With its door open, a breaker unit must not switch on. We need 3,000 lock bolts a year that block the handle's crank until the shut door, or a finger during a test, pushes them back. Sizes run from a fixed pin's axis; forward is toward the door.
- Pin: 7.9 mm, 5.06 mm free length including a 1.6 mm washer.
- Front guide: upright slot 3.84 x 12.4 mm, centre 3 mm above the pin, in a steel flange 67.4 to 70.5 mm forward.
- Crank tooth: comes down 86.5 mm forward, starting 9.7 mm above the pin. Once the bolt is pushed back 9 mm, nothing may remain beyond 85.2 mm forward.
- Door pusher: 1.9 mm thick, 38.5 mm left of the bolt's right face, 10 to 22 mm below the pin. It stops 29.5 mm forward.
- Return spring: 8.2 mm inside, rear seat 35 mm behind the pin, 25 mm long at rest; 10 N, rising to 20 N.
- Load: 150 N on a 107.3 mm handle puts 685 N on the bolt, 23.5 mm from the shaft.
- Dry indoor air.

A straight slide suits this job, because the door pushes in the same direction as the bolt must retreat. It is one piece of 3.04 mm S355, laser-cut, with one tab bent out, then zinc plated.

The nose reaches 92 mm forward, 5.5 mm past the tip of the tooth. Pushed back 9 mm it ends at 83, which clears the tooth's swing by 2 mm. The slot on the pin allows 11 mm, so the door never drives the bolt against its end.

The tooth presses 16 mm in front of the flange. The nose is 12 mm high there: 685 N x 16 mm / 73 mm³ = 150 MPa. At 8 mm high it would see 338 MPa, close to yield. The nose has 0.2 mm of play above and below in its guide.

The tab is 10 mm high and 45 mm long, so it passes the pusher by 5.5 mm and gives a finger something to press. A tongue at the tail enters the spring and holds it in line.

CAD program (OpenSCAD, mm):

```openscad
// Lock bolt, lying on its right face: x runs forward, y up and z to the left.
// The origin is on the pin's axis, with the bolt at rest.

$fn = 96;

GA11 = 3.04;
PIVOT_BORE = 8;
PIN_D = PIVOT_BORE - 0.1;
PIN_HOLE = PIN_D + 0.2;
BOLT_DROP = 2;
BOLT_NOSE = 92;
BOLT_TAIL = 10;
BOLT_TAB = 37;
BOLT_TAB_L = 45;
BOLT_W = 12;
BOLT_TOP = 7;
BOLT_TRAVEL = 11;
TONGUE = [4, 6];

eps = 0.01;

function arc(c, r, from, to, n = 24) =
    [for (i = [0 : n]) let (a = from + (to - from) * i / n) c + r * [cos(a), sin(a)]];

// Stands in the end of a spring, whose seat is the origin.
module tongue() {
    r = 1.5;
    offset(r = r) square([TONGUE[0] - 2 * r, 2 * TONGUE[1] - 2 * r], center = true);
}

// Its spring sets the nose under the crank's tooth; the shut door, or an electrician's finger, pushes the tab back
t = GA11;
top = BOLT_TOP + BOLT_DROP;
low = -18;
high = -8;
root = 24;

// Section of the bent tab, with an inner radius of 2 t
module tab_section() {
    outside = BOLT_TAB + t / 2;
    bend = [outside - 3 * t, 3 * t];
    polygon(concat(
        [[root - eps, 0]],
        arc(bend, 3 * t, 270, 360),
        [[outside, BOLT_TAB_L + eps], [outside - t, BOLT_TAB_L + eps]],
        arc(bend, 2 * t, 360, 270),
        [[root - eps, t]]
    ));
}

// Tab seen along x, with rounded corners at its free end
module tab_outline() {
    r = 2;
    hull() {
        translate([low, -eps]) square([high - low, 1]);
        for (y = [low + r, high - r])
            translate([y, BOLT_TAB_L - r]) circle(r);
    }
}

module tab() {
    intersection() {
        translate([0, high + eps, 0]) rotate([90, 0, 0])
            linear_extrude(high - low + 2 * eps) tab_section();
        rotate([90, 0, 90])
            linear_extrude(BOLT_TAB + t) tab_outline();
    }
}

module plate() {
    linear_extrude(t) difference() {
        union() {
            polygon([
                [0, low], [root, low], [root, high], [root + 5, top - BOLT_W],
                [BOLT_NOSE, top - BOLT_W], [BOLT_NOSE, top], [0, top],
                [-BOLT_TAIL, top - 3], [-BOLT_TAIL, high]
            ]);
            translate([-BOLT_TAIL, 0]) rotate(90) tongue();
        }
        hull()
            for (x = [0, BOLT_TRAVEL])
                translate([x, 0]) circle(d = PIN_HOLE);
    }
}

union() {
    tab();
    plate();
}
```
